Design the anticlockwise propeller (seen from above) for a six-rotor drone. It should lift 8.5 N at 7,800 rpm on no more than 0.15 N m. Neighbouring rotor axes are 275 mm away and the discs may not overlap. The supporting arm lies 22.5 mm below the seat.

The motor offers a flat seat 11 mm across. On it stands a neck 7 mm in diameter and 6.5 mm high, with two flats 5.5 mm apart that drive the propeller. An M5 stem continues to 14.5 mm above the seat, and its thread starts at 8 mm. A nut clamps down on the hub with 700 N.

Owners fit it themselves. They must not be able to mount it upside down, and they must see which way it turns, because the clockwise motors have the same neck. Three per craft: 30,000 a year.

A twisted blade in these numbers is a moulding. PA6-GF30 is stiff enough to hold its pitch.

The diameter is 254 mm, which keeps neighbouring discs 21 mm apart. Pitch is 114 mm, with the blade angle held to 26 degrees or less near the hub. The chord peaks at 26.5 mm. Each blade lifts 4.25 N, centred near radius 95. At radius 20, where the section is 12.9 x 3.2 mm, that bends it to about 25 MPa. The trailing edge is 0.8 mm, so that it fills.

The hub is 11 mm across and 8 mm high, so the nut meets it where the thread starts. Its socket has 0.05 mm of play on neck and flats, and is 6.7 mm deep. Above it only a 5.3 mm hole goes through, so the neck can't enter from the top. The sprue feeds the hub's middle, and drilling that hole removes it. A raised arrow on each blade shows the direction.

The model, in CadQuery:

```python
"""Propeller CCW."""

import math
import cadquery as cq

NECK_D, NECK_FLATS, NECK_L = 7, 5.5, 6.5
LEAD_IN = 0.3
PROP_D, PROP_PITCH = 254, 114
HUB_D, HUB_L = 11, 8
HUB_PLAY, SOCKET_DEPTH, STEM_HOLE = 0.05, NECK_L + 0.2, 5.3  # a push fit on the neck, open to it from below only
ARROW_ROW, ARROW_SPAN, ARROW_W, ARROW_H = 4, (0.3, 0.6), 4, 0.4  # raised on each blade, in the sense that it must turn
BLADE_CAMBER, BLADE_EDGE = 0.035, 0.8  # the trailing edge is as thin as will fill
BLADE = [  # radius, leading edge, trailing edge, thickness, height of the chord's middle, steepest blade angle
    (2, 3.6, -3.6, 4.2, 4.2, 22), (10, 4.8, -4.0, 3.9, 4.8, 26), (20, 7.5, -5.4, 3.2, 5.4, 26), (30, 10.3, -7.6, 2.8, 5.6, 25),
    (40, 12.2, -9.8, 2.6, 5.7, 24), (50, 13.2, -11.4, 2.4, 5.6, 24), (60, 13.6, -12.4, 2.2, 5.4, 24), (70, 13.5, -13.0, 2.0, 5.1, 24),
    (80, 13.0, -13.0, 1.9, 4.8, 24), (90, 12.2, -12.5, 1.7, 4.5, 24), (100, 11.0, -11.4, 1.6, 4.3, 24), (110, 9.4, -9.8, 1.4, 4.2, 24),
    (120, 7.2, -7.7, 1.3, 4.1, 24), (130, 4.4, -5.2, 1.2, 4.0, 24)]
TIP_CUT = [(PROP_D / 2, -8), (124.5, 2), (117, 9)]


def tan(degrees):
    return math.tan(math.radians(degrees))


def chord_point(row, u, side):
    """A point of a blade's section: u runs from the leading edge (0) to the trailing edge (1); side is 1 above, -1 below, 0 on the mean line."""
    radius, lead, trail, thickness, height, steepest = row
    chord, slope = lead - trail, min(PROP_PITCH / (2 * math.pi * radius), tan(steepest))
    half = 1.3 * (thickness - 0.75 * BLADE_EDGE) * math.sqrt(u) * (1 - u) + BLADE_EDGE / 2 * u ** 0.25
    return cq.Vector(radius, lead - u * chord, height + (0.5 - u) * chord * slope + 4 * BLADE_CAMBER * chord * (u * (1 - u) - 0.125) + side * half)


def blade():
    """One blade along +x, leading toward +y."""
    steps = [k / 7 for k in range(-7, 8)]
    sections = []
    for row in BLADE:
        points = [chord_point(row, s * s, math.copysign(1, s)) for s in steps]
        sections.append(cq.Wire.assembleEdges([
            cq.Edge.makeSpline(points, parameters=[s + 1 for s in steps]),
            cq.Edge.makeLine(points[-1], points[0])]))
    tip_cut = (
        cq.Workplane("XY")
        .moveTo(*TIP_CUT[0])
        .threePointArc(TIP_CUT[1], TIP_CUT[2])
        .lineTo(PROP_D, TIP_CUT[2][1])
        .lineTo(PROP_D, TIP_CUT[0][1])
        .close()
        .extrude(HUB_L)
    )
    tip, tail = (chord_point(BLADE[ARROW_ROW], u, 1) + cq.Vector(0, 0, ARROW_H) for u in ARROW_SPAN)
    half_width = cq.Vector(ARROW_W / 2, 0, 0)
    outline = cq.Wire.makePolygon([tip, tail + half_width, tail - half_width], close=True)
    arrow = cq.Solid.extrudeLinear(outline, [], cq.Vector(0, 0, -3 * ARROW_H))
    return cq.Workplane(obj=cq.Solid.makeLoft(sections)).cut(tip_cut).union(cq.Workplane(obj=arrow))


def propeller_moulding():
    """Anticlockwise, with the hub still closed on top, where the sprue feeds it."""
    one_blade = blade()
    socket = (  # socket with two flats
        cq.Workplane("XY")
        .circle((NECK_D + HUB_PLAY) / 2)
        .extrude(SOCKET_DEPTH)
        .intersect(cq.Workplane("XY").rect(NECK_FLATS + HUB_PLAY, HUB_D).extrude(SOCKET_DEPTH))
    )
    rim = NECK_D / 2 + LEAD_IN
    return (
        cq.Workplane("XY")
        .circle(HUB_D / 2)
        .extrude(HUB_L)
        .rotate((0, 0, 0), (0, 0, 1), 90)
        .union(one_blade)
        .union(one_blade.rotate((0, 0, 0), (0, 0, 1), 180))
        .cut(socket)
        .faces("<Z")
        .edges(cq.selectors.BoxSelector((-rim, -rim, -1), (rim, rim, 1), boundingbox=True))
        .chamfer(LEAD_IN)
    )


def make_propeller_ccw():
    stem_hole = cq.Workplane("XY").circle(STEM_HOLE / 2).extrude(HUB_L)
    return propeller_moulding().cut(stem_hole)


result = make_propeller_ccw()
```
